Design the lower cover of a micro servo whose body passes a 23.5 x 12.7 mm opening. Measured down from its joint with the case above, a circuit board of 18.8 x 9.4 mm, cut away to a radius of 2.5 mm round each screw, lies from 2.7 to 3.5 mm, with solder tags down to 3.8: the motor's 5.45 mm from mid-length, a potentiometer's 6.5 mm to the other side. The cover may reach 6.7. A motor, 8 mm long by 9.8 wide, stands on the board with its axis 5.45 mm from mid-length, and the cover must back it and the board. Four keys on the case reach 0.9 mm down along the long walls, two near mid-length and two against the screw posts at the wires' end. At the end away from the motor three bonded 1.1 mm wires leave just under the joint and must not slip. Four 1.2 mm screws at 10.1 mm from mid-length and 4.5 mm from the centre line clamp the case; their heads, 2.3 mm across and 1 mm high, bear 3.8 mm below the joint and may not stand out of the base. 200,000 covers are made a year, for dry use.

The screw heads set the corners. Each is notched 1.2 mm deep, so a 1 mm head lies 0.2 mm inside the base and bears on the flat foot of a post that reaches up to the joint. The cover is injection moulded in ABS, 5 mm deep, with a 1 mm floor and 0.5 degrees of draft on its walls.

Two ledges rise from the floor to 0.1 mm under the board. They back it, and through it the motor, without bending the board when the screws are tightened. A rib from the end wall stops less than 0.1 mm short of the motor's flat; it steadies the motor and, with the keys, places the cover along its length. The side walls are relieved 0.15 mm round the can. The wires leave through a 1.1 mm deep notch in the rim, so they are laid in, not threaded. A bead 0.2 mm high across the notch pinches their insulation when the case closes. The notch puts a step in the mould's parting.

The part in CadQuery (millimetres):

```python
"""Bottom cover. z = 0 is the outside of its base, and the joint with the case is at z = 5; x = 0 is mid-length, with the motor toward -x."""

import math
import cadquery as cq

LENGTH, WIDTH = 23.2, 12.0  # at the cover's seam, where the case is widest
CORNER_R = 0.6
EDGE_R = 0.3
INSIDE_R = 0.25
WALL = 1.0
LOWER_WALL = 1.1
DRAFT = 0.5  # degrees, on the long walls
FEATURE_DRAFT = 1.0  # degrees, on the ledges and round the screws' heads
LEAD_IN_DRAFT = 5.0  # degrees, on the lead's notch
LEAD_IN, RIM_LEAD_IN = 0.2, 0.3  # the second is the chamfer at the cover's mouth; both size the ramp under the lead
FIT = 0.05  # play a side between the case's parts
COVER_SEAM = 5.0
TOP_SEAM = 15.8  # top of the case part that stands on the cover
DECK, DECK_T = 15.5, 1.2  # top and thickness of the deck in the case that the motor hangs from
SEAM_L = LENGTH - 2 * (TOP_SEAM - COVER_SEAM) * math.tan(math.radians(DRAFT))
DECK_UNDER = DECK - DECK_T
SCREW_X, SCREW_Y = 10.1, 4.5
SCREW_CLEAR = 1.3
HEAD_NOTCH_R, HEAD_NOTCH_H = 1.3, 1.2
POST_R = 1.6
POST_BLEND = 0.4
SCREWS = [(sx * SCREW_X, sy * SCREW_Y) for sx in (-1, 1) for sy in (-1, 1)]
STAGE_1 = (0.2, 5.45, (9, 0.4, 2.34), (46, -0.7, 9.32))
AXES_APART = 5.6  # two gear axes in the case, from which the motor is placed
OUTPUT_X = 5.6
PIN_X = OUTPUT_X - AXES_APART
MOTOR_X = PIN_X - STAGE_1[1]
MOTOR_D = 9.8
MOTOR_FLATS = 8.0
MOTOR_L = 12.0
MOTOR_ROOM = 0.15  # round the motor, in the cover
MOTOR_REAR = DECK_UNDER - MOTOR_L
RIB_T = 1.0
KEY_H = 0.9
LEDGES_X, LEDGE_L, LEDGE_GAP = (-2.6, 4.6), 3.6, 0.1
BOARD_T = 0.8
BOARD_Z = MOTOR_REAR - BOARD_T
LEAD_D = 1.1
LEAD_NOTCH_Z = COVER_SEAM - LEAD_D
LEAD_NOTCH_W = 3 * LEAD_D + 0.1
PINCH_R, PINCH_H = 0.3, 0.2  # bead across the notch that grips the insulation


def level(z):
    """A workplane at height z that looks up."""
    return cq.Workplane("XY", origin=(0, 0, z))


def level_down(z):
    """A workplane at height z that looks down, for shapes that are symmetric about y = 0."""
    return cq.Workplane(cq.Plane((0, 0, z), (1, 0, 0), (0, 0, -1)))


def room_outline(inset=0.0):
    """The room inside the cover, between the four screw posts."""
    # Each post's circle starts on its outer side, clear of the room
    posts = [cq.Location((x, y, 0), (0, 0, 1), math.degrees(math.atan2(y, x))) for x, y in SCREWS]
    return (
        cq.Sketch()
        .rect(LENGTH - 2 * (LOWER_WALL + inset), WIDTH - 2 * (LOWER_WALL + inset))
        .push(posts)
        .circle(POST_R + inset, mode="s")
        .reset()
        .vertices()
        .fillet(POST_BLEND - inset)
        .reset()
    )


def room(depth, angle, inset=0.0):
    """The room from the seam down to that depth, with walls that lean in by the angle."""
    lean = depth * math.tan(math.radians(angle))
    floor = room_outline(inset + lean).moved(cq.Location((0, 0, depth)))
    return level_down(COVER_SEAM).placeSketch(room_outline(inset), floor).loft(ruled=True)


def head_notches(z, grow=0.0):
    """The four corners that are cut away round the screws' heads."""
    radius, reach = HEAD_NOTCH_R + grow, 2 * HEAD_NOTCH_R
    corners = (
        cq.Sketch()
        .push([(x + math.copysign(reach / 2, x), y + math.copysign(reach / 2, y)) for x, y in SCREWS])
        .rect(reach + 2 * radius, reach + 2 * radius)
        .reset()
        .vertices()
        .fillet(radius)
        .reset()
    )
    return level(z).placeSketch(corners).extrude(HEAD_NOTCH_H, taper=FEATURE_DRAFT)


outline = cq.Sketch().rect(LENGTH, WIDTH).vertices().fillet(CORNER_R + (LENGTH - SEAM_L) / 2).reset()
cover = (
    level_down(COVER_SEAM)
    .placeSketch(outline)
    .extrude(COVER_SEAM, taper=DRAFT)
    .faces("<Z")
    .edges()
    .fillet(EDGE_R)
)

# Room, with a lead-in at its rim, a relief for the motor and walls round the heads' notches
cover = cover.cut(room(COVER_SEAM - WALL, DRAFT).faces("<Z").edges().fillet(INSIDE_R))
cover = cover.cut(room(RIM_LEAD_IN + FIT, 45, inset=-RIM_LEAD_IN))
relief_depth = COVER_SEAM - HEAD_NOTCH_H - WALL
motor_flats = (
    level_down(COVER_SEAM)
    .center(MOTOR_X, 0)
    .rect(MOTOR_FLATS + 2 * MOTOR_ROOM, 2 * MOTOR_D)
    .extrude(relief_depth, taper=DRAFT)
)
motor_relief = (
    level_down(COVER_SEAM)
    .center(MOTOR_X, 0)
    .circle(MOTOR_D / 2 + MOTOR_ROOM)
    .extrude(relief_depth, taper=DRAFT)
    .intersect(motor_flats)
)
cover = cover.cut(motor_relief)
within_walls = level(WALL).rect(LENGTH - WALL, WIDTH - WALL).extrude(HEAD_NOTCH_H)
cover = cover.union(head_notches(WALL, grow=WALL).intersect(within_walls))

# Notches at the corners, with a flat seat for each screw's head
cover = cover.cut(head_notches(0))

# Rib that steadies the motor's rear and, with the keys, places the cover along its length
wall_x, flat_x = (WALL - LENGTH) / 2, MOTOR_X - MOTOR_FLATS / 2 - FIT
rib = (
    level(WALL)
    .center((wall_x + flat_x) / 2, 0)
    .rect(flat_x - wall_x, RIB_T)
    .extrude(COVER_SEAM - KEY_H / 2 - WALL, taper=DRAFT)
    .faces(">Z")
    .edges()
    .fillet(RIM_LEAD_IN)
)
cover = cover.union(rib)

# Ledges that back the board, and through it the motor and the potentiometer
ledges = (
    level(WALL)
    .pushPoints([(x, 0) for x in LEDGES_X])
    .rect(RIB_T, LEDGE_L)
    .extrude(BOARD_Z - LEDGE_GAP - WALL, taper=FEATURE_DRAFT)
)
cover = cover.union(ledges)

# Notch that pinches the lead, and the screws' holes
flare = (COVER_SEAM - LEAD_NOTCH_Z) * math.tan(math.radians(LEAD_IN_DRAFT))
half = LEAD_NOTCH_W / 2
lead_notch = (
    cq.Workplane("YZ", origin=(LENGTH / 2 - 2 * WALL, 0, 0))
    .polyline([(-half, LEAD_NOTCH_Z), (half, LEAD_NOTCH_Z), (half + flare, COVER_SEAM), (-half - flare, COVER_SEAM)])
    .close()
    .extrude(3 * WALL)
)
ramp = (  # ramp under the lead's bend
    cq.Workplane("XZ", origin=(LENGTH / 2 - LOWER_WALL, 0, LEAD_NOTCH_Z))
    .polyline([(-RIM_LEAD_IN, 0), (-RIM_LEAD_IN, -RIM_LEAD_IN - LEAD_IN), (RIM_LEAD_IN + LEAD_IN, 0)])
    .close()
    .extrude(LEAD_NOTCH_W / 2, both=True)
)
pinch = cq.Workplane("XZ", origin=((LENGTH - WALL) / 2, 0, LEAD_NOTCH_Z + PINCH_H - PINCH_R)).cylinder(
    LEAD_NOTCH_W + WALL, PINCH_R
)
screw_holes = level(0).pushPoints(SCREWS).circle(SCREW_CLEAR / 2).extrude(COVER_SEAM)
cover = cover.cut(lead_notch).cut(ramp).union(pinch).cut(screw_holes)

result = cover
```
